The crank that moves a biopsy needle sideways in an MRI scanner. An air cylinder turns it by 25 degrees to either side, and it drives a link and a second crank.

Origin on the shaft's axis, z = 0 at the underside:
- Shaft: 4.97 mm, ending at z = 12, with a flat 2 mm from its axis facing -x, above z = 2. It takes the crank's side load, but its torque only turns an encoder.
- Link pivot at (60, 0): a flanged bush, 7 mm outside, flange 11 x 1 mm on top. The link's underside is at z = 13.
- Coupling bar at (0, 50): a shoulder screw from below, with a 5 mm shoulder that enters 3.5 mm and an M4 thread 8 mm long.
- Cylinder at (0, -50): an M3 screw from below, 46.8 N across the arm.

Non-magnetic. Two a year.

All three pivots lie in one plane, so the crank is a flat T, laser-cut from 12 mm acrylic. That fills the height up to the link's bush flange and gives the threads depth.

The arms are 11 mm wide, as wide as the bush's flange. They meet a 15.5 mm hub and need 5 mm fillets there, since acrylic cracks from sharp corners. The fillets set the hub's size: on both sides of the link's arm, 0.4 mm of a 16 mm hub's edge would show between the arms, too short for the fillet, and leave the corners sharp. The arms' own corners lie on a circle round the shaft, 11 x √2 = 15.56 mm across, so the 15.5 mm hub stays inside them, and each fillet there runs from one arm's straight edge to the next arm's. The cylinder's 46.8 N bends its arm most at the hub's edge: 46.8 x 42 / (12 x 11² / 6) = 8 MPa.

The shaft and bush holes are reamed. For the coupling bar I mill a flat-bottomed seat, 5 mm wide and 3.5 mm deep, so the screw's shoulder takes the side load and the M4 thread behind it only clamps. The cylinder's screw has a plain M3 thread through the arm.

One M3 set screw through the hub bears on the shaft's flat. That is enough, as no drive torque passes through the shaft.

CAD program (CadQuery, mm):

```python
"""Front crank. Its arms go to the long link, the coupling bar and the cylinder."""

import cadquery as cq

SHEET_THICK = 12
LEAD_IN = 0.3
PIN_BORE = 5
CRANK, ARM, ARM_W, HUB_D, CRANK_FILLET = 60, 50, 11, 15.5, 5  # a hub under ARM_W x √2 stays inside the arms' corners, which then take the fillet
BUSH_OD = 7
PILOT_L = 3.5

# The vertices at which the outline turns inward lie around the hub.
inside_corners = cq.selectors.BoxSelector((-ARM_W, -ARM_W, 0), (ARM_W, ARM_W, SHEET_THICK))

crank = (
    cq.Workplane("XY")
    .circle(HUB_D / 2)
    .extrude(SHEET_THICK)
    .union(cq.Workplane("XY").center(CRANK / 2, 0).slot2D(CRANK + ARM_W, ARM_W).extrude(SHEET_THICK))
    .union(cq.Workplane("XY").slot2D(2 * ARM + ARM_W, ARM_W, 90).extrude(SHEET_THICK))
    .edges("|Z")
    .edges(inside_corners)
    .fillet(CRANK_FILLET)
)

# Reamed bores for the pin and the bush
crank = (
    crank.faces(">Z")
    .workplane(origin=(0, 0, 0))
    .cskHole(PIN_BORE, PIN_BORE + 2 * LEAD_IN, 90)
    .faces(">Z")
    .workplane(origin=(CRANK, 0, 0))
    .cskHole(BUSH_OD, BUSH_OD + 2 * LEAD_IN, 90)
)

# The seat that locates a pivot screw, stops its shoulder and takes its side load, and the thread behind it.
crank = (
    crank.faces("<Z")
    .workplane(origin=(0, ARM, 0))
    .cskHole(PIN_BORE, PIN_BORE + 2 * LEAD_IN, 90, depth=PILOT_L)
    .faces(">Z")
    .workplane(origin=(0, ARM, 0))
    .hole(4)
)

# M3 threads in the other arm and from the back of the hub into the pin bore
crank = (
    crank.faces(">Z")
    .workplane(origin=(0, -ARM, 0))
    .hole(3)
    .cut(
        cq.Workplane("YZ", origin=(-HUB_D / 2, 0, SHEET_THICK / 2))
        .circle(3 / 2)
        .extrude(HUB_D / 2 - 1.8)
    )
)

result = crank
```
